The two front knuckles of a toy car must steer together. One is driven, and this rod passes the motion to the other.

Datum: the middle plane of the rod's ends, straight ahead, in mm.

- Each knuckle offers an upright post, 4.2 across, between a shoulder and a washer head that stand 3.2 apart. The posts are 92 apart and turn about 22° each way.
- The axle housing's wall is 6.8 behind the line of the posts. At lock a post comes up to 2.8 nearer to it.
- Two bosses stand under the rod, 18 either side of the middle, with their tops 2.6 below the datum.
- Usual force: 3 N, push or pull. If the far track jams: 6.2 N.
- Used outdoors in dust and damp, and hit by stones.
- 100,000 a year.

Push decides the section, since a long thin rod bows before it breaks. The rod is 4.4 mm wide and 2.6 mm thick, with a groove 1 mm deep along one face to thin the section. Its second moment is about 5 mm⁴ the weak way. PA6 that has taken up moisture has a modulus near 1,000 MPa, so with free ends it bows at π² × 1,000 × 5 / 92² = 5.8 N.

That is nearly twice the usual 3 N, but less than a jam brings. Then the rod bows. Downward the two bosses stop it after 1.3 mm; upward they don't, so a jam is to be tested. I prefer that to a stiffer plastic that a stone could crack.

The eyes are 9 mm across and 2.6 mm thick, which leaves 0.6 mm of play between shoulder and washer. Their holes are 4.4 mm and turn freely on the posts. Everything is formed along one direction, so a simple two-part mould makes it.

The part in CadQuery (millimetres):

```python
"""Tie rod. The origin lies in the datum plane, midway between the posts; z points down in the car, so the groove faces the ground."""

import cadquery as cq

PLAY = 0.2
POST_D = 4.2
KINGPIN_X = 49.5
ARM_PIN = (-3.5, -19)
EYE_T = 2.6
EYE_D = 9
TIE_X = KINGPIN_X + ARM_PIN[0]

eyes = [(-TIE_X, 0), (TIE_X, 0)]
tie = (
    cq.Workplane("XY", origin=(0, 0, -EYE_T / 2))
    .rect(2 * TIE_X, 4.4)
    .extrude(EYE_T, taper=2)
    .pushPoints(eyes)
    .circle(EYE_D / 2)
    .extrude(EYE_T, taper=2)
    .copyWorkplane(cq.Workplane("XY", origin=(0, 0, EYE_T / 2)))
    .slot2D(2 * (TIE_X - 7) + 1.6, 1.6)
    .cutBlind(-1, taper=3)
    .pushPoints(eyes)
    .hole(POST_D + PLAY)
)

result = tie
```
